- Bumper at the lower front corner of a drill unit that is pushed against walls and set down on the ground.
- Datum: the front face of a 20 x 20 mm upright, on its centre line, 10 mm above its lower end.
- The upright's front slot is 6.2 mm wide and 6.5 mm deep. A 3.4 mm hole runs through from front to back at the datum.
- A suction pad beside it begins 40 mm inward, up to 10 mm above the datum. Higher up, its round rim comes nearer to the upright: it is 136 mm across, and its centre lies 80 mm inward and 65 mm above the datum. Its hard parts reach 14 mm forward and its soft lip 29 mm. The bumper must meet a flat wall before the hard parts do, but let the lip seal.
- Load: the 7.5 kg unit tipping onto one corner, 74 N.
- 10 a year of this hand.

The depth follows from the pad: 15 mm forward is 1 mm ahead of its hard parts, and still leaves the lip 14 mm to squash. The toe reaches 38 mm inward, which keeps 2 mm from the pad's straight edge and 1.2 mm from its round rim, at the toe's upper inner corner, and 10 mm outward, flush with the upright. Its upper and lower front edges have a 6 mm radius so that they slide over rough concrete.

A 5.8 mm key on the back sits 4 mm deep in the upright's slot and stops the toe from turning. One tapping screw can then hold it. The screw comes from behind, through the upright, into a 2.3 mm pilot hole that ends 4 mm short of the front. No metal faces the wall.

PA12 is tough enough for knocks, and sintering makes the key and the block together without a tool.

The model, in CadQuery:

```python
"""Right toe. The upright's slot is at x = 0, and the toe reaches in toward -x."""

import cadquery as cq

PILOT = 2.3  # for 2.9 tapping screws in nylon
PROFILE = 20
TOE_W = 48
TOE_DEPTH = 15

h = PROFILE / 2

toe = (
    cq.Workplane("XY")
    .box(TOE_W, TOE_DEPTH, PROFILE - 1, centered=False)
    .translate((h - TOE_W, -TOE_DEPTH, -h + 1))
    .edges("|X and <Y")
    .fillet(6)
)
tongue = (
    cq.Workplane("XY", origin=(0, 0, -h + 1))
    .box(2 * 2.9, 4, PROFILE - 1, centered=(True, False, False))
)
pilot = cq.Workplane("XZ", origin=(0, 4, 0)).circle(PILOT / 2).extrude(4 + 11)

result = toe.union(tongue).cut(pilot)
```
